In a motor-driven pipetting press, the lift nut sits on a load cell. This bracket carries the cell and passes the whole lift force to a vertical carriage.

Datum: centre line, the carriage's rear face (y = 0, rearward positive), and the face that lands on the lower stop (z = 0).
- Carriage: holes for M5 screws at x ±14, z 7 and 23.
- Load cell: 54 mm in diameter, underside at z 30, centred at y 38. M4 threads in it form a 32 mm square.
- Nut: its 16 mm body hangs 3 mm below the cell; a 10 mm spindle continues down past z 0.
- At assembly the cell must be able to shift 0.5 mm any way until the nut has found the spindle.
- Lower stop: a cross bar from y 13 to 25, across the full width.
- Load: 960 N down on the cell.
- Room: x ±40, back to y 77.
- 300 a year.

The force acts 38 mm behind the carriage, so the bracket is a short, deep cantilever. A solid block of aluminium 6061-T6, 44 x 64 x 30 mm, milled and anodised, needs no ribs or welds.

At the carriage, 960 N x 38 mm = 36.5 N m. With the M5 threads taken off the width, 34 x 30 mm remains, at about 7 MPa. The moment pulls on the upper screws: 36.5 N m over 23 mm gives about 800 N each, which M5 carries easily. The full height between stop and cell is used, since it gives the screws this lever.

An 18 mm bore leaves 1 mm round the nut's body and lets the spindle through. The cell's M4 screws pass through 5 mm holes, which provide the 0.5 mm of shift; they are tightened from below once the nut runs freely. Their heads are sunk 4.5 mm, because the front two lie just where the underside lands on the cross bar.

The model, in build123d:

```python
"""Nut bracket."""

from build123d import *

UP = (0, 0, 1)
DOWN = (0, 0, -1)
FRONT = (0, -1, 0)
BELOW = (Align.CENTER, Align.CENTER, Align.MAX)
BEHIND = (Align.CENTER, Align.MIN, Align.MIN)
CUT, SIDES = Mode.SUBTRACT, (-1, 1)
THREAD_PITCH = {2.5: 0.45, 3: 0.5, 4: 0.7, 5: 0.8, 6: 1, 8: 1, 16: 1}  # M8 and M16 are fine
COUNTERBORE = {2.5: 5, 3: 6.5, 4: 8, 5: 10, 6: 11}


def pairs(x, *others):
    return [(side * x, other) for side in SIDES for other in others]


def corners(x, y):
    return pairs(x, -y, y)


def placed(place, spots):
    return [tuple((place * Pos(*spot)).position)[:2] for spot in spots]


def sink(d):
    return d + 0.5


LIFT_Y = 130
CARRIAGE_Y = 80
CARRIAGE_T = 12
BRACKET_W = 44
BRACKET_L = 64
BRACKET_H = 30
BRACKET_BOLTS = pairs(14, 7, 23)
BRACKET_Y = CARRIAGE_Y + CARRIAGE_T
CELL_BOLTS = corners(16, 16)
CELL_FLOAT = 1
CELL_SCREWS = placed(Pos(0, LIFT_Y), CELL_BOLTS)
LIFT_NUT = {"d": 10, "body": 16, "length": 20, "flange": 30, "thick": 5, "circle": 23}  # Tr10x2


def level(z, spots):
    return [(x, y, z) for x, y in spots]


def wall(y, spots, z=0):
    return [(x, y, z + h) for x, h in spots]


def facing(way, points):
    return [Plane(point, z_dir=way).location for point in points]


def drilled(way, points, d, depth):
    with Locations(*facing(way, points)):
        Cylinder(d / 2, depth, align=BELOW, mode=CUT)


def tapped(way, points, d, depth):
    """Blind threads, drilled two pitches deeper."""
    drilled(way, points, d, depth)
    drilled(way, points, d - THREAD_PITCH[d], depth + 2 * THREAD_PITCH[d])


with BuildPart() as bracket:
    Box(BRACKET_W, BRACKET_L, BRACKET_H, align=BEHIND)
    drilled(UP, [(0, LIFT_Y - BRACKET_Y, BRACKET_H)], LIFT_NUT["body"] + 2, BRACKET_H)
    bolts = level(0, placed(Pos(0, -BRACKET_Y), CELL_SCREWS))
    drilled(DOWN, bolts, 4 + CELL_FLOAT, BRACKET_H)
    drilled(DOWN, bolts, COUNTERBORE[4], sink(4))
    tapped(FRONT, wall(0, BRACKET_BOLTS), 5, 12)

result = bracket.part
```
